Up to five small solenoid valves stand side by side in a pump unit, and this part keeps them down on the floor. Take the datum midway between the two bosses that the part is screwed to, level with the tops of the coils: each coil is 10 mm wide and 20 mm long, at 11 mm pitch, so the row spans 54 mm. Two bosses, about 6 mm across with pilot holes for 2.9 mm tapping screws, end level with the coils at 31 mm to each side. In the row of five, both bosses stand 4 mm off the coils' mid-length, toward the ends with the solder tags; in the other row they are in line with it. A valve weighs 11 g, and the unit must stand a knock of 50 g. Hoses pass 6 mm above the coils. It works dry, at room temperature. Each unit has two rows, so we need 60,000 a year.

In the knock, five valves lift with 5 × 0.011 kg × 50 × 9.81 = 27 N, spread over the row's 54 mm. With the screws 62 mm apart, that bends the middle with 27 × (62 / 4 − 54 / 8) = 236 N mm. A flat strip 9 mm wide and 1.6 mm thick would see 61 MPa, above the yield of ABS at about 45 MPa. Two ribs, 1.2 mm wide and 2.5 mm high, bring it down to about 28 MPa.

With its ribs the bar is 4.1 mm high and stays under the hoses. The ribs stop at 27 mm from the middle, which leaves the screw heads about 1 mm of room. The underside is plain, so it bears on every coil alike.

The bar is injection moulded in ABS. All of its shape lies in one half of the mould, a flat plate closes the other, and the 3.2 mm screw holes draw the same way. At 70 mm long, it has 4 mm beyond each screw's centre.

CAD program (CadQuery, mm):

```python
"""Valve bar."""

import cadquery as cq

DRAFT = 1
SCREW_CLEAR = 3.2
BOARD_THICKNESS = 1.6
BAR_SCREWS = 31
BAR_SIZE = (70, 9, BOARD_THICKNESS)


def rib(x, y, start, end, length, width, draft=0.5):
    """A rib or slot that narrows from start to end."""
    return (
        cq.Workplane("XY", origin=(x, y, start))
        .rect(length, width)
        .extrude(end - start, taper=draft)
    )


length, width, thickness = BAR_SIZE
bar = (
    cq.Workplane("XY")
    .box(length, width, thickness, centered=(True, True, False))
    .edges("|Z")
    .fillet(2)
    .faces(">Z")
    .workplane(origin=(0, 0, thickness))
    .pushPoints([(-BAR_SCREWS, 0), (BAR_SCREWS, 0)])
    .hole(SCREW_CLEAR)
)
for y in (-2.5, 2.5):
    bar = bar.union(rib(0, y, thickness, thickness + 2.5, 2 * BAR_SCREWS - 8, 1.2, DRAFT))

result = bar
```
